Needed: the top wall of a short microwave duct, which also carries the magnetron. Take the antenna's axis as datum, x toward the cavity.

The duct is 80 wide inside, with 0.76 stainless walls. Its closed end is at x -26 inside, and the cavity's wall is at x 64. The antenna, 16 across at the seat, hangs down through this part. A mesh gasket round it, 33 outside and 20 inside, is squeezed from 1.5 to 1.1 and must meet flat, bare metal. The magnetron weighs 0.9 kg. Four M4 screws pull it down from above at x ±17.5, y ±52, and nobody can hold a nut from below once the furnace is built. All seams to duct and cavity must be tight to 2.45 GHz. 200 a year.

The gasket decides the thickness. The screws stand 104 apart across the duct, and the plate must stay flat between them, so I use 1.9 stainless 304 where the duct's walls have 0.76. It welds to duct and cavity, and a laser cuts it complete with no bend.

The antenna's hole is 20, the gasket's own bore, which leaves 2 round the antenna. The plate is 120 wide because the nuts have to sit outside the duct: their centres are at 52 and the duct's outer face is at 40.8. Holes of 6 take the pilots of M4 weld nuts on the underside, so the screws need no second hand.

Lengthwise it runs from the cavity's wall to 4 past the duct's inner end, which leaves an edge to weld along. The two corners at the cavity stay square to meet the wall; the free ones are rounded 3.

The model, in build123d:

```python
"""Waveguide lid. The magnetron's seat; the origin is on the antenna."""

from build123d import *

T_SEAT = 1.9
WELD_NUT_HOLE = 6
GUIDE_L = 90
ANTENNA_GAP = 26
SEAT_W, SEAT_LAP, ANTENNA_HOLE = 120, 4, 20
MAGNETRON_HOLES = [(x, y) for x in (-17.5, 17.5) for y in (-52, 52)]
CUT = Mode.SUBTRACT
BASE = (Align.CENTER, Align.CENTER, Align.MIN)


def boss(d, length, *places, mode=Mode.ADD):
    with Locations(*(places or [(0, 0, 0)])):
        Cylinder(d / 2, length, align=BASE, mode=mode)


def drill(d, depth, *places):
    boss(d, depth, *places, mode=CUT)


def outline(points, plane=Plane.XY):
    """A sketch through points (u, v), or (u, v, corner radius)."""
    with BuildSketch(plane) as sketch:
        Polygon(*[p[:2] for p in points], align=None)
        for u, v, r in (p for p in points if len(p) == 3):
            fillet(sketch.vertices().sort_by_distance((u, v, 0))[0], r)
    return sketch.sketch


def prism(points, length, plane=Plane.XY, mode=Mode.ADD):
    extrude(outline(points, plane), length, dir=plane.z_dir, mode=mode)


end, wall, half = -ANTENNA_GAP - SEAT_LAP, GUIDE_L - ANTENNA_GAP, SEAT_W / 2
with BuildPart() as lid:
    prism([(end, -half, 3), (wall, -half), (wall, half), (end, half, 3)], T_SEAT)
    drill(ANTENNA_HOLE, T_SEAT)
    drill(WELD_NUT_HOLE, T_SEAT, *MAGNETRON_HOLES)

result = lid.part
```
